Keep a vacuum robot's main brush in its housing, yet let the owner take it out by hand to cut hair away. x runs along the brush, y from its axis to the rear, z from the floor.

The brush is 40 mm across, from x = -85 to 78, with its axis at z = 20 and 1.5 mm of end play toward -x. The housing's underside is at z = 6. It offers ledges 14 mm wide and 8 mm high at x = -62 and 56, with faces at y = ±25.5. The bearing cap at that end, outer face at x = -95.6, slides down and out unless it is held. A rubber scraper needs a rail behind the brush. The robot's underside lies at z = 17; ahead of y = -45, between x = -84 and 84, a cover on it reaches down to z = 15.

The whole unit tilts up by 7.5° about y = -40, z = 27 as it meets door sills of 12 mm. It also crosses a raised strip, 100 mm wide at its foot and 72 on top, in the docking station. 60,000 a year.

Four hooks clip over the housing's ledges. Their catching faces slope at 40° to the pull, so a firm one releases them and no tool is needed. ABS flexes enough for that and moulds cheaply.

The frame is 2 mm thick and lies between z = 4 and 6. Its window runs from 15 mm ahead of the axis, just clear of the brush, to 18 mm behind it, where the rear rail carries the scraper. A tab at one end stands outside the bearing cap and holds it in.

The front edge rises at 35° to z = 14.5, so a 12 mm sill meets a slope and lifts the unit. A whole lip gives a finger no hold: it ends 1 mm under the robot's underside and 1.5 mm behind the cover, and at its open ends the room behind it is less than 10 mm high. So a notch from x = -93 to x = -70 cuts it back to the frame at y = -28.5, and the front rail is the handle. The notch is 23 mm wide, with 45 - 28.5 = 16.5 mm from the frame to the cover. A finger enters it from below and hooks over the rail, which stands 4.8 mm out from the housing's wall. Only the last 5 mm of the fingertip, about 10 mm thick, go between rail and robot, where there are 17 - 6 = 11 mm. That room remains when the robot lies on its back and the unit tilts in, since the rail then also moves back from the edge of the robot's opening. At the lip's end a skid 2 mm wide keeps the slope; without it a sill met aslant would catch the frame's bare edge. In the middle 96 mm the front rail's underside is bevelled by 7.5°. With the unit tilted fully up that bevel lies level, which gains clearance over the strip. An added pad above it keeps about 1.5 mm of wall where the bevel alone would leave 0.7; at the pad's rear edge the wall is thinnest, at 1.1 mm.

The part in CadQuery (millimetres):

```python
"""Roller guard. Here y counts from the drive wheels' axle: the brush's axis lies at y = -14."""

from math import radians, tan
import cadquery as cq

THIN = 2
RIB_DRAFT = 0.6
BELLY = 17
ROLLER_AT = (-14, 20)
ROLLER_X = (-85, 78)
ROLLER_PLAY = 1.5  # at the bearing cap: the nylon core grows when it is damp
TUNNEL_X = (-95, 81)
TUNNEL_FOOT = 6
FLOAT_ANGLE = 7.5
GUARD_HOOKS = (-62, 56)
CAP_W = 14
SCRAPER_Y = 4


def centred(x, y, width, length, z0, z1, r=0, draft=0):
    """A block from z0 up to z1, its corners rounded by r; it narrows on its way by the draft."""
    sketch = cq.Sketch().rect(width, length)
    if r:
        sketch = sketch.vertices().fillet(r)
    return cq.Workplane("XY", origin=(x, y, z0)).placeSketch(sketch).extrude(z1 - z0, taper=draft)


def rect(x0, x1, y0, y1, z0, z1, r=0, draft=0):
    return centred((x0 + x1) / 2, (y0 + y1) / 2, x1 - x0, y1 - y0, z0, z1, r, draft)


def across(points, x0, x1):
    """A side view (y, z), drawn along x."""
    return cq.Workplane("YZ", origin=(x0, 0, 0)).polyline(points).close().extrude(x1 - x0)


FLANGE_W = 25.5
GUARD_LIP = [(ROLLER_AT[0] - FLANGE_W - 3, TUNNEL_FOOT - THIN), (-57.5, BELLY - 2.5)]
GUARD_NOTCH = (TUNNEL_X[0] + THIN, -70)  # between these a finger gets behind the front rail
GUARD_BEVEL = (48, -32)  # half its width, and where it starts: it lies level when the unit is tilted fully up over the docking station's strip

(x0, x1), y, top = TUNNEL_X, ROLLER_AT[0], TUNNEL_FOOT
guard = rect(x0 - 3.5, x1 - 0.3, y - FLANGE_W - 3, y + FLANGE_W + 3, top - THIN, top, 3)
guard = guard.union(centred(x0 - 1.8, y, 2, CAP_W, top, top + 8, 0.5, RIB_DRAFT))  # keeps the bearing cap in

(root, low), (tip, high) = GUARD_LIP
lip = [(root, low), (tip, high), (tip, high + 1.5), (tip + 1.1, high + 1.5)]
guard = guard.union(across([(root + 0.5, low), *lip, (root + 0.5, top)], GUARD_NOTCH[1], x1 - 4))  # rides over sills
skid = across([(root + 3, low), *lip, (root + 3, top + 5)], x0, GUARD_NOTCH[0])  # does so beyond the notch, where a sill comes aslant
guard = guard.union(skid.intersect(rect(x0, GUARD_NOTCH[0], tip - 2, root + 5, low, BELLY, draft=RIB_DRAFT)))

half, start = GUARD_BEVEL
guard = guard.union(
    across([(root + 4, top), (root + 3, top + 1), (root - 2, top + 1), (root - 1, top)], -half, half)
)  # keeps the wall over the bevel
guard = guard.cut(
    across([(start, low), (tip, low), (tip, low + (start - tip) * tan(radians(FLOAT_ANGLE)))], -half, half)
)
guard = guard.cut(
    rect(ROLLER_X[0] - ROLLER_PLAY - 0.7, ROLLER_X[1] + 0.5, y - 15, SCRAPER_Y, top - THIN, top, 1)
)

hook = [(0.25, 0), (1.6, 0), (1.4, 11), (0.3, 11), (-0.6, 8.9), (-0.6, 8.62), (0.1, 7.79)]  # a return ramp of 40 degrees lets it go
for way in (1, -1):
    for x in GUARD_HOOKS:
        blade = across([(y + way * (FLANGE_W + u), top + v) for u, v in hook], x - 4, x + 4)
        guard = guard.union(blade.intersect(centred(x, y, 8, 90, top, top + 12, draft=RIB_DRAFT)))
        guard = guard.cut(centred(x, y + way * (FLANGE_W - 0.75), 9, 2, top - THIN, top))

for v in (13, -13):
    guard = guard.union(centred(x0 + 2.9, y + v, 2, 6, top, top + 3, 0.5))  # these locate it in the housing

result = guard
```
